A steel cabinet frame needs an upright to carry the hinges of its middle door. Heights count from the upright's lower end.

- It stands between two horizontal rails 1230 apart, against the left face of a 35 mm square post, and is joined to all three. Its front is flush with theirs.
- Two hinges lie on its front. Each has a foot with two M5 threads, 6 deep. The foot is 60 high, centred on its two threads, and reaches 17 mm over the post's front. The threads lie 7 mm left of the post's face, at 125.5, 161.5, 1100 and 1136.
- The door weighs about 16 kg, with its centre 336 from the hinge axis.
- A bracket for a small switch box is fixed at the back, 35 behind the front, around height 1005.
- Indoor air. 40 a year.

The load is light: 157 N × 336 / 974.5 between the hinges is a pull of 54 N on the upper one. Straightness and easy welding matter more than strength. I take S235 square tube, 35 × 35 × 3, which gives flat faces for post, hinges and bracket, and saw it to 1230. The hinge feet cross the joint with the post, and at the back the screw heads, 8.5 across, come within 2.75 mm of it. So the welds along the post stay clear of heights 110 to 180 and 1085 to 1155, front and back.

The threads are in the hinges, so the jamb needs only plain holes. Four 5.5 mm holes go right through from front to rear. M5 × 40 screws enter from behind, cross the 35 mm tube and leave 5 mm in the hinge's thread. No thread has to be cut in a 3 mm wall, and no screw head shows outside. All four holes lie on one line, 7 from the post, so they are drilled in one jig setting.

The model, in CadQuery:

```python
"""Hinge jamb, with its origin in the middle. The constants count heights from the floor under the cabinet; the jamb's lower end is at 665."""

import cadquery as cq


def grid(us, vs):
    return [(u, v) for u in us for v in vs]


def both(size):
    return (-size, size)


CLEAR = {3: 3.4, 4: 4.5, 5: 5.5, 6: 6.6, 8: 9, 10: 11, 16: 18}  # ISO 273 clearance holes
TOP_Z = 1930
TUBE, TUBE_WALL, TUBE_R = 35, 3, 4
HALF = TUBE / 2
HEAD_Z = TOP_Z - TUBE
MID_POST_X = 1215  # left face
DECK_Z = 665  # top of the lower rail
MIDDLE_DOOR = dict(xs=(555, 1228), hinges=(808.5, 1783))
HINGE_FOOT_SCREWS = grid((20,), both(18))

length = HEAD_Z - DECK_Z
middle_x, middle_z = MID_POST_X - HALF, (DECK_Z + HEAD_Z) / 2

# The jamb's holes, from its middle
points = [
    (MIDDLE_DOOR["xs"][1] - u - middle_x, z + v - middle_z)
    for z in MIDDLE_DOOR["hinges"]
    for u, v in HINGE_FOOT_SCREWS
]

bore = (
    cq.Workplane("XY")
    .box(TUBE - 2 * TUBE_WALL, TUBE - 2 * TUBE_WALL, length)
    .edges("|Z")
    .fillet(TUBE_R - TUBE_WALL)
)

result = (
    cq.Workplane("XY")
    .box(TUBE, TUBE, length)
    .edges("|Z")
    .fillet(TUBE_R)
    .cut(bore)
    .copyWorkplane(cq.Workplane("XZ", origin=(0, -HALF, 0)))
    .pushPoints(points)
    .hole(CLEAR[5], TUBE)
)
```
